Design the left side cover for the robot's upper arm. Behind it lie the cable bundle and the elbow joint, in clean air at slight overpressure; outside are paint mist and solvent.

Coordinates start at the shoulder axis, on the arm's left rim face: x across, z toward the elbow, heights outward, in mm. The rim is the tangent outline round R57 at (0, 300), R9 at (−51, 94), R26 at (−20, 106), R26 at (18, 108) and R16 at (43.5, 113). The arm offers only four M4 threads: (−52.7, 90.5), (−53.9, 155), (53.5, 187), (54.3, 110.9).

The gasket is closed-cell sponge, 3 mm thick, to be squeezed to 2 mm. The bundle's clip stands 14.5 mm out. On the outside, two M4 hose clips sit at (23.5, 136) and (23.5, 226), 33 mm out. The cover needs an earth path. 300 per year.

All four screws lie in the lower part, and the round end reaches 170 mm past the last one. The cover must hold that end down by its own stiffness, so I want a deep shell rather than a flat plate. It is sand cast in A356, 22 mm high with a 4 mm roof and sides 4.5 to 4.8 mm thick that lean 6°.

The thick gasket helps. If the free end lifts by 0.3 mm, 0.7 mm of the 1 mm squeeze remains; a 1.5 mm gasket squeezed by 0.5 mm would keep only 0.2 mm. Lands 2 mm high round the screws set that squeeze, and their bare metal earths the cover.

Inside there are 20 mm from the arm's face, 5.5 mm more than the clip needs. The screws sit in scallops at the edge, with their heads 8 mm above the rim, so M4 × 16 reaches the threads. Two cast bosses, 14 mm across and 9 mm high, carry the hose clips on blind M4 threads.

The part in CadQuery (millimetres):

```python
"""Left arm cover.

z = 0 is the cover's own rim, 2 mm outside the arm's face. x runs across the arm, and y away from the elbow, whose axis lies at y = -300.
"""

import math
import cadquery as cq

UPPER_ARM = 300  # J2 to J3
STOCK = 2.5  # left on cast faces that are machined
SKIM = 1.5  # left on cast floors that are only spot-faced
LAND = 6.5  # bare ring round each screw hole of a cast cover: it locates the gasket, sets its squeeze and earths the cover
PITCH = 0.7
CLEAR = 4.5
HEAD = 7


def normals(circles):
    """Angle of the outward normal of the tangent that leaves each circle (x, y, r), going anticlockwise."""
    return [math.atan2(b[1] - a[1], b[0] - a[0]) - math.acos((a[2] - b[2]) / math.dist(a[:2], b[:2])) for a, b in zip(circles, circles[1:] + circles[:1])]


def outline(circles, z=0.0, inset=0.0):
    """The wire round those circles and along their tangents, at height z, drawn in by inset."""
    turns = normals(circles)
    wire = cq.Workplane("XY", origin=(0, 0, z))
    for i, ((x, y, r), before, after) in enumerate(zip(circles, turns[-1:] + turns, turns)):
        middle = before + (after - before) % (2 * math.pi) / 2
        start, mid, end = [(x + (r - inset) * math.cos(t), y + (r - inset) * math.sin(t)) for t in (before, middle, after)]
        wire = wire.lineTo(*start) if i else wire.moveTo(*start)
        wire = wire.threePointArc(mid, end)
    return wire.close()


ARM_R = (61, 57)  # about J2 and J3
LEAN = (ARM_R[0] - ARM_R[1]) / UPPER_ARM


def on_flank(side, z, r):
    """The circle at height z that touches the arm's front (1) or back (-1) from inside."""
    return side * (ARM_R[0] - r - LEAN * z) / math.sqrt(1 - LEAN * LEAN), z, r


ARM_SIDE = [on_flank(-1, 94, 9), (-20, 106, 26), (18, 108, 26), on_flank(1, 113, 16), (0, UPPER_ARM, ARM_R[1])]
ARM_SCREWS = [(-52.7, 90.5), (54.3, 110.9), (53.5, 187.0), (-53.9, 155.0)]  # 5 mm inside the rim


def from_corner(circle, spot):
    """The angle at which a spot lies from the centre of a corner."""
    return math.atan2(spot[1] - circle[1], spot[0] - circle[0])


# the way from each screw to the nearest edge: two at corners, two on the flanks
SCREW_WAYS = [from_corner(ARM_SIDE[0], ARM_SCREWS[0]), from_corner(ARM_SIDE[3], ARM_SCREWS[1]), math.asin(LEAN), math.pi - math.asin(LEAN)]

HEIGHT, WALL, EDGE = 22, 4, 5
LUG = 8  # under a screw's head
COVER_DRAFT = 6
GAP = 2  # height of its lands; a gasket twice as thick keeps its squeeze at the round end, which has no screw
NOTCH = HEAD / 2 + 2
CLIP_REACH = 7
POST_R, POST_H, HOSE_BUNDLE = 7, 9, 13  # bosses on the left covers, and the clips on them that hold the gun's three hoses
POSTS = [(10 + HOSE_BUNDLE / 2 + CLIP_REACH, 100 + 180 * share) for share in (0.2, 0.7)]


def scalloped(circles, inset, spots, r):
    """An outline drawn in by inset, that gives way to a blended boss at each spot."""
    face = (
        cq.Sketch()
        .face(outline(circles, inset=inset).val())
        .push(spots)
        .circle(r, mode="s")
        .clean()
        .reset()
        .faces()
        .val()
    )
    return face.outerWire().offset2D(-3)[0].offset2D(3)[0]


def notch(spot, way):
    """The scallop in a cover's side over a screw: a cone that runs out to the nearest edge."""
    x, y = spot
    circles = [(x, y, NOTCH), (x + 14 * math.cos(way), y + 14 * math.sin(way), NOTCH + 3)]
    floor = LUG + SKIM
    flare = HEIGHT * math.tan(math.radians(3))
    return cq.Solid.makeLoft([outline(circles, floor).val(), outline(circles, floor + HEIGHT, -flare).val()], True)


# Skin of the cover, as for the right hand
body = outline(ARM_SIDE).extrude(HEIGHT, taper=COVER_DRAFT).faces(">Z").edges().fillet(EDGE)
for spot, way in zip(ARM_SCREWS, SCREW_WAYS):
    body = body.cut(cq.Workplane(obj=notch(spot, way)))
for x, y in POSTS:
    body = body.union(cq.Workplane("XY", origin=(x, y, HEIGHT)).circle(POST_R).extrude(POST_H, taper=3))

# Core
stock = GAP + SKIM
mouth = scalloped(ARM_SIDE, WALL + 0.5, ARM_SCREWS, NOTCH + WALL).moved(cq.Location((0, 0, -stock)))
core = cq.Workplane(obj=cq.Solid.extrudeLinear(mouth, [], cq.Vector(0, 0, HEIGHT + stock - WALL), 5))
core = core.faces(">Z").edges().fillet(2)
body = body.cut(core)

# A land round each screw
body = body.union(cq.Workplane("XY", origin=(0, 0, -GAP)).pushPoints(ARM_SCREWS).circle(LAND / 2).extrude(GAP))

# Spot faces and clearance holes
body = body.cut(cq.Workplane("XY", origin=(0, 0, LUG)).pushPoints(ARM_SCREWS).circle((HEAD + 1.5) / 2).extrude(2 * STOCK))
body = body.cut(cq.Workplane("XY", origin=(0, 0, LUG)).pushPoints(ARM_SCREWS).circle(CLEAR / 2).extrude(-(LUG + GAP + STOCK)))

# Blind tapped holes in the posts. Threads stand at their major diameter.
r, depth = 2, 7
drill_r, floor = r - PITCH / 2, depth + 3 * PITCH
tap = (
    cq.Workplane("XZ")
    .polyline([(0, 0), (r, 0), (r, -depth), (drill_r, -depth), (drill_r, -floor), (0, -floor - drill_r * math.tan(math.radians(20)))])
    .close()
    .revolve(360, (0, 0, 0), (0, 1, 0))
)
for x, y in POSTS:
    body = body.cut(tap.translate((x, y, HEIGHT + POST_H)))

# The left cover is mirrored, which turns y round
result = body.mirror("XZ")
```
